Your part is the floor of a gas-sensing head on a mast. Coordinates are from the mast's axis, x across and y along the robot.

Below it is a flange with four M5 threads on a 56 mm circle, at 45°. A cable duct of 28 mm outside diameter comes up at (84, 0) and must be gripped. The sheet shell drops over your part: 222 × 156 mm inside, with 45° corners that start 54 mm either side of x = 0. It has M4 threaded posts at (±54, ±66), screwed from below. Inside stand a circuit board on M3 standoffs at x = -60 and 50, y = ±35, and two gas blocks with M4 threads at (34 ± 5.5, -64.8) and (-34 ± 5.5, 64.8).

The roof carries 5 kg and may be pushed sideways with 250 N, 105 mm up. Some water gets in. 60 a year.

This is a flat plate with many holes, so it is laser-cut from 6061, then drilled and tapped in a jig, tumbled and anodised black.

It is 221.6 × 155.6 mm, which leaves 0.2 mm to the shell on each straight side. Strength doesn't set the thickness: the push gives 26 N m, only about 10 MPa across a 10 mm plate. The duct's grip does. An M5 set screw runs in through the plate's edge to the 28.4 mm duct hole, and 10 mm leaves 2.5 mm of metal above and below its thread.

The same 10 mm gives the standoffs good M3 threads. The gas blocks' screws come from below and are countersunk, so their heads lie flush. Two 5.5 mm holes at (0, ±66) let water drain.

The model, in build123d:

```python
"""Head base."""

import math
from itertools import product as grid
from build123d import *

SKIN = 2
GAS_BOARD, GAS_BOARD_AT = (120, 80), (-5, 0)
PORT_SCREWS = [(-5.5, 13), (5.5, 13)]
GUIDE_X = 84
DUCT_D = 28
HEAD_PLAN = (55, 113, 80)  # half of: front face, width, length
HEAD_BASE_T, HEAD_PCD, HEAD_SCREWS = 10, 56, (108, 132)  # the shell's four screws go in from below
HEAD_DRAINS = [(0, -66), (0, 66)]
PORT_AT = (34, 30)
X, Y, Z = Vector(1, 0, 0), Vector(0, 1, 0), Vector(0, 0, 1)
SIDES = (-1, 1)
CLEAR = {3: 3.4, 4: 4.5, 5: 5.5, 6: 6.6, 8: 9, 10: 11, 12: 13}  # ISO 273 clearance holes


def at(point, z=Z, x=None):
    """A place whose own Z looks along z."""
    z = Vector(z)
    return Plane(Vector(point), x_dir=x or (X if abs(z.normalized().X) < 0.5 else Z if abs(z.Z) < 1e-6 else Y), z_dir=z).location


def polar(radius, angle, z=0):
    return Vector(radius * math.cos(math.radians(angle)), radius * math.sin(math.radians(angle)), z)


def ring_of(pcd, count, start=0, z=0):
    return [polar(pcd / 2, start + 360 * k / count, z) for k in range(count)]


def square_of(width, length=None, z=0):
    return [Vector(a * width / 2, b * (length or width) / 2, z) for a, b in grid(SIDES, SIDES)]


def round_trip(points):
    return list(zip(points, points[1:] + points[:1]))


def outline(points):
    """A polygon in the open sketch, whichever way round its corners are listed."""
    area = sum(a[0] * b[1] - a[1] * b[0] for a, b in round_trip(points))
    Polygon(*(points if area > 0 else points[::-1]), align=None)


def drilled(d, depth):
    """A plain hole down from each open location."""
    with Locations((0, 0, 0.6 - depth / 2 - 0.3)):
        Cylinder(d / 2, depth + 0.6, mode=Mode.SUBTRACT)


def countersunk(d, depth, sunk=0):
    """Clearance hole and seat for an ISO 10642 head, which lies by sunk under the surface."""
    drilled(CLEAR[d], depth)
    with Locations((0, 0, 0.5)):
        Cone(0, 1.12 * d + 0.6 + sunk, 1.12 * d + 0.6 + sunk, align=(Align.CENTER, Align.CENTER, Align.MAX), mode=Mode.SUBTRACT)


def octagon(front, wide, long, z=0):
    """Corners of a plan with 45 degree chamfers, from the front face's left end on."""
    cut = long - wide + front
    half = [(-front, -long, z), (front, -long, z), (wide, -cut, z), (wide, cut, z)]
    return half + [(-x, -y, z) for x, y, z in half]


def board_holes(size, centre=(0, 0)):
    return [Vector(centre) + p for p in square_of(size[0] - 10, size[1] - 10)]


def port_block_at(s):
    """On the head's base, behind the front (-1) or rear (1) wall."""
    return at((-s * PORT_AT[0], s * (HEAD_PLAN[2] - SKIN - 0.2), HEAD_BASE_T), Z, -X * s)


def on(place, points, z=0, way=1):
    """Places at those points of a place's XY plane, at height z, looking up or down."""
    return [place * at(Vector(p) + Z * z, Z * way) for p in points]


inset, (front, wide, long) = SKIN + 0.2, HEAD_PLAN
with BuildPart() as base:
    with BuildSketch() as plan:
        outline([p[:2] for p in octagon(front - 1, wide - inset, long - inset)])
        fillet(plan.vertices(), 4)
    extrude(amount=HEAD_BASE_T)
    holes = [(CLEAR[5], ring_of(HEAD_PCD, 4, 45) + HEAD_DRAINS), (DUCT_D + 0.4, [(GUIDE_X, 0)]), (3, board_holes(GAS_BOARD, GAS_BOARD_AT)),
             (CLEAR[4], square_of(*HEAD_SCREWS))]
    with Locations((0, 0, HEAD_BASE_T)):
        for d, points in holes:
            with Locations(*points):
                drilled(d, HEAD_BASE_T)
    with Locations(*[place for s in SIDES for place in on(port_block_at(s), PORT_SCREWS, -HEAD_BASE_T, -1)]):
        countersunk(4, HEAD_BASE_T)
    with Locations(at((wide - inset, 0, HEAD_BASE_T / 2), X)):
        drilled(5, wide - inset - GUIDE_X)

result = base.part
```
